The rear plate of a sealed 1 kW servo motor holds the shaft's sliding bearing and everything mounted behind the drum. Datum: the housing ring's rear face, positive rearward; angles anticlockwise seen from the rear.

- Ring: 134 mm bore, 5.5 mm deep, sealed by a 132 x 1 O-ring in a groove round the spigot.
- Bearing 15 x 35 x 11, front face at −12, free to slide; a wave spring behind it needs 2 mm. Radial load 124 N.
- Rotor ends at −16.6; the shaft behind the bearing is at most 15 mm.
- M5 tie bolts from the front, radius 62, at 45° and every 90°, ending at 0.5.
- 4 mm dowel, radius 62, 255°.
- Encoder cover: 62 mm bore, seated at 7, with a 1.5 mm O-ring in a 66.2 mm rebate at its mouth; M3, radius 36, in line with the tie bolts.
- Encoder spring feet at 11; M3, radius 26.5, 45° and 225°.
- M12 x 1.5 gland, radius 51, 15°; M4 earth screw inside, radius 30, 290°.

IP65 applies. 500 are needed yearly.

Most of this plate is 12 mm thick: 7 mm outside the ring and a 5 mm spigot. That gives the tie bolts 5.5 mm of thread and still leaves 2.6 mm of steel behind the drilled holes, so they stay blind and sealed.

The bearing lies further forward than the spigot. A 46 mm hub therefore reaches to −14, which leaves 2.6 mm to the rotor. Its seat is 35.015 mm, loose enough for the outer ring to slide under the spring.

A pilot of 61.96 mm, 4 mm high, centres the cover and also gives the spring feet their face at 11 mm.

C45 is turned from a slug, with spigot and bearing seat in one chucking so that the bearing is true to the ring. Holes are then drilled from both sides. The inner edge of the gland hole is broken for the cores, and the plate is nickel plated to the sizes drawn, with the bearing seat masked: 0.008 mm of nickel would take 0.016 mm off its bore, and the bearing could no longer slide.

CAD program (CadQuery, mm):

```python
"""Rear plate."""

import math
import cadquery as cq

SLIP = 0.04  # off a spigot that slides into its bore
FLOAT = 0.015  # G6 round a bearing that slides
REAM, REAM_RUN_OUT = 0.2, 1  # a reamer's hole is drilled so much smaller, and deeper
PITCH = {2: 0.4, 2.5: 0.45, 3: 0.5, 4: 0.7, 5: 0.8}
MOUTH = 0.3  # chamfer at a tapped or reamed hole
REAR_BEARING = (15, 35, 11)  # 6202
WAVE_GAP = 2
DOWEL = (4, 30)
GLAND_M = 12
DRUM_D = 140
FRONT_T, RING_L, REAR_T = 16, 64, 7
REAR_AT = FRONT_T + RING_L
SPIGOT_D = 134
REAR_SPIGOT_L = 5
DRUM_GROOVE_D = 132.5
DRUM_GROOVE_W = 1.5
DRUM_GROOVE_LAND = 1
BOLT_M = 5
BOLT_R = 62
BOLT_DEEP = 7
CORNERS = (45, 135, 225, 315)  # tie bolts and cover screws stand in line
DOWEL_ANGLE = 255
REAR_DOWEL_DEEP = 7
REAR_BEARING_AT, REAR_HUB_D, REAR_HUB_L, REAR_BORE = 68, 46, 14, 16
REAR_FLOOR = REAR_BEARING_AT + REAR_BEARING[2] + WAVE_GAP - REAR_AT
COVER_BORE, PILOT_H = 62, 4
POWER_R, POWER_ANGLE, POWER_MOUTH_D = 51, 15, 14  # the hole's inner edge is broken for the cores
EARTH_M = 4
EARTH_R = 30
EARTH_ANGLE = 290
EARTH_DEEP = 6.5
REAR_OUTSIDE = [
    (REAR_HUB_D, -REAR_HUB_L, 0.5), (REAR_HUB_D, -REAR_SPIGOT_L), (SPIGOT_D - SLIP, -REAR_SPIGOT_L, 0.5), (SPIGOT_D - SLIP, 0),
    (DRUM_D, 0, 0.3), (DRUM_D, REAR_T, 0.5), (COVER_BORE - SLIP, REAR_T), (COVER_BORE - SLIP, REAR_T + PILOT_H, 0.5)]
REAR_INSIDE = [
    (REAR_BEARING[1] + FLOAT, -REAR_HUB_L, 0.8), (REAR_BEARING[1] + FLOAT, REAR_FLOOR), (REAR_BORE, REAR_FLOOR, 0.3), (REAR_BORE, REAR_T + PILOT_H, 0.3)]
REAR_GROOVE = (DRUM_GROOVE_D, -DRUM_GROOVE_LAND - DRUM_GROOVE_W, DRUM_GROOVE_W)
LEAF_ANGLE = 45
FOOT_M = 3
FOOT_R = 26.5
FOOT_DEEP = 7
FOOT_ANGLES = (LEAF_ANGLE, LEAF_ANGLE + 180)
COVER_M = 3
COVER_SCREW_R = 36
COVER_DEEP = 6


def polar(radius, angle):
    return radius * math.cos(math.radians(angle)), radius * math.sin(math.radians(angle))


def circle_of(radius, angles):
    return [polar(radius, angle) for angle in angles]


def outline(outside, inside):
    """The closed half section of a turned piece as (diameter, z) points, with its chamfers cut."""
    corners, points = outside + inside[::-1], []
    for k, (d, z, *chamfer) in enumerate(corners):
        if not chamfer:
            points.append((d, z))
            continue
        for d_next, z_next, *_ in (corners[k - 1], corners[(k + 1) % len(corners)]):
            share = chamfer[0] / math.hypot((d_next - d) / 2, z_next - z)
            points.append((d + (d_next - d) * share, z + (z_next - z) * share))
    return points


def turned(outside, inside):
    section = cq.Workplane("XZ").polyline([(d / 2, z) for d, z in outline(outside, inside)]).close()
    return section.revolve(360, (0, 0), (0, 1))


def groove_ring(groove):
    root, z, width = groove
    return turned([(root + 6, z), (root + 6, z + width)], [(root, z), (root, z + width)])


def tap_drill(size):
    return round(size - PITCH[size], 2)


def ream_drill(size):
    return round(size - REAM, 1)


def drilled_depth(size, deep):
    return deep + 3 * PITCH[size]


def blind_hole(size, deep, drill, drilled):
    """What a drill and the tool that follows it take away, from a face at z = 0 downward. None passes a seal."""
    wall = [(size + 2 * MOUTH, 0), (size, -MOUTH), (size, -deep), (drill, -deep), (drill, -drilled)]
    return turned(wall[::-1], [(0, -drilled), (0, 0)]).val()


def tapped_hole(size, deep):
    return blind_hole(size, deep, tap_drill(size), drilled_depth(size, deep))


def reamed_hole(size, deep):
    return blind_hole(size, deep, ream_drill(size), deep + REAM_RUN_OUT)


def from_rear(body, radius, angles, z):
    face = cq.Workplane("XY", origin=(0, 0, z))
    return body.copyWorkplane(face).pushPoints(circle_of(radius, angles))


def from_front(body, radius, angles, z):
    """The face looks along -z, so angles run the other way on it."""
    face = cq.Workplane(cq.Plane(origin=(0, 0, z), xDir=(1, 0, 0), normal=(0, 0, -1)))
    return body.copyWorkplane(face).pushPoints(circle_of(radius, [-angle for angle in angles]))


def sink(spots, hole):
    return spots.cutEach(lambda loc: hole.moved(loc), True)


plate = turned(REAR_OUTSIDE, REAR_INSIDE).cut(groove_ring(REAR_GROOVE))
plate = sink(from_front(plate, BOLT_R, CORNERS, -REAR_SPIGOT_L), tapped_hole(BOLT_M, BOLT_DEEP))
plate = sink(from_front(plate, EARTH_R, [EARTH_ANGLE], -REAR_SPIGOT_L), tapped_hole(EARTH_M, EARTH_DEEP))
plate = sink(from_front(plate, BOLT_R, [DOWEL_ANGLE], -REAR_SPIGOT_L), reamed_hole(DOWEL[0], REAR_DOWEL_DEEP))
plate = sink(from_rear(plate, COVER_SCREW_R, CORNERS, REAR_T), tapped_hole(COVER_M, COVER_DEEP))
plate = sink(from_rear(plate, FOOT_R, FOOT_ANGLES, REAR_T + PILOT_H), tapped_hole(FOOT_M, FOOT_DEEP))
plate = from_front(plate, POWER_R, [POWER_ANGLE], -REAR_SPIGOT_L).cskHole(GLAND_M, POWER_MOUTH_D, 90)  # M12 x 1.5 for the gland

result = plate
```
